Inner body of a gas hob's control knob; a bright outer cap covers its upper part. Datum: the hob's surface; mm.
- Stem: 6 mm round with a flat, 4.6 across, top at 23. It moves down 5.
- A barbed D-shaped spring clip, 0.3 thick, grips the stem from 11 to 19 and sits in this part.
- A rubber seal on the hob, 36 wide, rises to 5 at the stem. The part hides it and must not touch it at full push.
- Cap: 35 wide outside; bore 31.3 at height 11, narrowing to 29.9 at 29.65. A rib inside it, 2 wide and 10 long, reaches in to radius 14 from the top, on the side of the stem's flat, and lines up the pointer.
- Loads: 100 N down, 2 N m.
- Heat from nearby pans, grease, detergent.
- 200,000 a year.

Warm, greasy and twisted by hand: glass-filled nylon, PA6-GF30, injection moulded with walls near 2 mm.

The upper part is a hollow spigot, 31 mm wide at the bottom and 29.6 mm at the top, which leaves 0.15 mm inside the cap for glue. A groove takes the cap's rib, so the pointer can only go on in line with the flat. The rib also carries the twist: 2 N m at 14.5 mm is 138 N, on about 8.5 mm² of groove, which the rib fills 0.8 to 1 mm deep, or 16 MPa.

Below the cap the body flares out to a 40 mm skirt that hides the seal. The skirt ends 6 mm above the hob, so at full push 1 mm is left, and inside it clears the seal's edge by 0.4 mm.

In the middle an 11 mm hub starts at height 11, which keeps it 1 mm above the seal at full push. It holds the spring clip, and above that a D-shaped socket for the stem's end.

The model, in CadQuery:

```python
"""Knob."""

import math

import cadquery as cq

TOP = 67
KNOB_D = 35
KNOB_H = 31.5
FLUTE_Z = 11
FLARE_D = 40
FLARE_Z = 8
SKIRT_Z = 6
SPIGOT_D, SPIGOT_TOP_D, KNOB_WALL, GLUE_GAP, KEY_W, KEY_R, KEY_L = 31, 29.6, 2, 0.15, 2, 14, 10
HUB_D = 11
HUB_Z = 11
INSERT_L = 8
INSERT_T = 0.3
TAP_Z = 42.5
STEM_D = 6
STEM_FLAT = 4.6
STEM_TOP = 47.5


def turned(*profile):
    """A body of revolution about z, from (radius, height) corners; a third number rounds that corner."""
    points = [corner[:2] for corner in profile]
    section = cq.Sketch().polygon(points + points[:1])
    for r, z, radius in (corner for corner in profile if len(corner) == 3):
        section.reset().vertices(cq.selectors.NearestToPointSelector((r, z, 0))).fillet(radius)
    section.reset()
    return cq.Workplane("XZ").placeSketch(section).revolve(360, (0, 0, 0), (0, 1, 0))


def d_shape(play, z):
    """The stem's 6 mm section with its flat."""
    radius = STEM_D / 2 + play
    flat = STEM_FLAT - STEM_D / 2 + play
    x = math.sqrt(radius**2 - flat**2)
    return (
        cq.Workplane("XY", origin=(0, 0, z))
        .moveTo(x, -flat)
        .threePointArc((0, radius), (-x, -flat))
        .close()
    )


def knob_key(play):
    """A rib in the cap and its groove in the knob: they set the pointer to the stem's flat and carry the torque."""
    return (
        cq.Workplane("XY", origin=(0, 0, KNOB_H - KNOB_WALL + GLUE_GAP))
        .center(0, -KEY_R - 0.8)
        .rect(KEY_W + 2 * play, 1.6 + 2 * play)
        .extrude(-(KEY_L + play), taper=1)
    )


top, inner, socket, flare = KNOB_H - KNOB_WALL, SPIGOT_D / 2 - KNOB_WALL, TAP_Z + STEM_TOP - TOP, FLARE_D / 2
knob = turned(
    (0, HUB_Z), (HUB_D / 2, HUB_Z), (HUB_D / 2 + 0.3, top - KNOB_WALL, 0.8),
    (SPIGOT_TOP_D / 2 - KNOB_WALL, top - KNOB_WALL, 0.8), (inner, FLUTE_Z - KNOB_WALL, 1),
    (KNOB_D / 2 - 1, FLUTE_Z - KNOB_WALL, 1), (flare - 1.7, FLARE_Z - 1), (flare - 1.6, SKIRT_Z),
    (flare, SKIRT_Z), (flare - 0.05, FLARE_Z, 1), (KNOB_D / 2, FLUTE_Z),
    (SPIGOT_D / 2, FLUTE_Z), (SPIGOT_TOP_D / 2, top, 1.2), (3.4, top),
    (3.2, socket + KNOB_WALL, 0.8), (0, socket + KNOB_WALL),
)
knob = knob.cut(knob_key(0.05))
# seat for the spring insert
knob = knob.cut(d_shape(INSERT_T, HUB_Z).extrude(INSERT_L))
# socket for the 6 mm flatted stem
knob = knob.cut(d_shape(0.22, HUB_Z + INSERT_L).extrude(socket - INSERT_L - HUB_Z, taper=1))

result = knob
```
